- Joins a drone's two landing legs and turns them together. Positions are along the shaft from the aircraft's middle, right positive, in mm.
- Legs: hubs with 2.5 hexagon sockets from ±12.5 to ±17.1, each kept by a 1 x 5 pin at ±14.4.
- Clutch hub: 2.5 hexagon bore, its back at 11.56. It passes on 0.15 N·m at most, all of it to one leg if the other is free.
- Drive gear: 3.0 round bore, free to turn and slide.
- A spring presses the gear toward the hub with about 43 N from a seat at 2.91. Both ends of this stack need holding.
- Angle sensor: 2.5 hexagon bore, centred at -5.2, pushed on from the left end.
- Outdoors, unsealed; 150,000 a year.

Legs, clutch and sensor all ask for the same 2.5 mm hexagon, so the shaft is a length of drawn bar and needs no milled flats. The round-bored gear turns on its corners. I take stainless steel 303 because it is unsealed outdoors and has grooves to be turned.

The shaft is 33.2 mm long, 0.5 mm short of the bottom of each socket, with chamfered ends to lead the parts on. Two grooves, 1.9 mm across at the bottom, take standard clips: one behind the clutch hub, one behind the spring.

The grooves are the weakest place. If one leg takes all of 0.15 N·m, the shear stress there is 16 × 150 / (π × 1.9³) = 111 MPa, which this steel bears. The two cross holes are 0.99 mm, a press fit for the pins, and lie inside the legs' hubs.

CAD program (CadQuery, mm):

```python
"""Leg shaft."""

import math
import cadquery as cq

LEFT, RIGHT = -1, 1
SIDES = (LEFT, RIGHT)
KNUCKLE_H = 8.4
LEG_SHAFT_AF, LEG_SHAFT_HALF, LEG_SHAFT_END = 2.5, 16.6, 1.9  # hexagon bar with chamfered ends
GEAR_Y = 7.6
GEAR_W = 2.0
CLUTCH_H = 1.6
CLUTCH_RISE = 0.35
LEG_PIN, LEG_PIN_Y = (1, 5), 14.4  # ISO 2338
CAM_RISE = 0.6
CAM_RAMP = 18
CAM_PRELOAD = 9
CAM_PROUD = 0.8
SLIDER_T = 0.9
CAM_LIFT = CAM_RISE * CAM_PRELOAD / CAM_RAMP + 0.01
KNUCKLE_TOP = 1.1
SLIDER_Z = CAM_PROUD + CAM_RISE + CAM_LIFT + SLIDER_T
SPRING_FITTED = KNUCKLE_H - KNUCKLE_TOP - SLIDER_Z

LEG_CLIP = (1.9, 4.5, 0.5)
CLUTCH_BACK = GEAR_Y + GEAR_W + CLUTCH_RISE + 0.01 + CLUTCH_H  # where the hub bears on its clip
LEG_GROOVES = (CLUTCH_BACK, GEAR_Y - SPRING_FITTED - LEG_CLIP[2] - 0.05)

# hexagon bar, its corners turned down to a cone at both ends
envelope = (
    cq.Workplane("ZX")
    .circle(LEG_SHAFT_END / 2 + 0.6)
    .extrude(LEG_SHAFT_HALF, both=True)
    .faces("<Y or >Y")
    .edges()
    .chamfer(0.6)
)
shaft = (
    cq.Workplane("ZX")
    .polygon(6, 2 * LEG_SHAFT_AF / math.sqrt(3))
    .extrude(LEG_SHAFT_HALF, both=True)
    .intersect(envelope)
)

# clip grooves
for y in LEG_GROOVES:
    groove = (
        cq.Workplane("ZX", origin=(0, y, 0))
        .circle(2)
        .circle(LEG_CLIP[0] / 2)
        .extrude(LEG_CLIP[2] + 0.05)
    )
    shaft = shaft.cut(groove)

# cross holes for the pins
pins = (
    cq.Workplane("YZ")
    .pushPoints([(side * LEG_PIN_Y, 0) for side in SIDES])
    .circle((LEG_PIN[0] - 0.01) / 2)
    .extrude(2, both=True)
)

result = shaft.cut(pins)
```
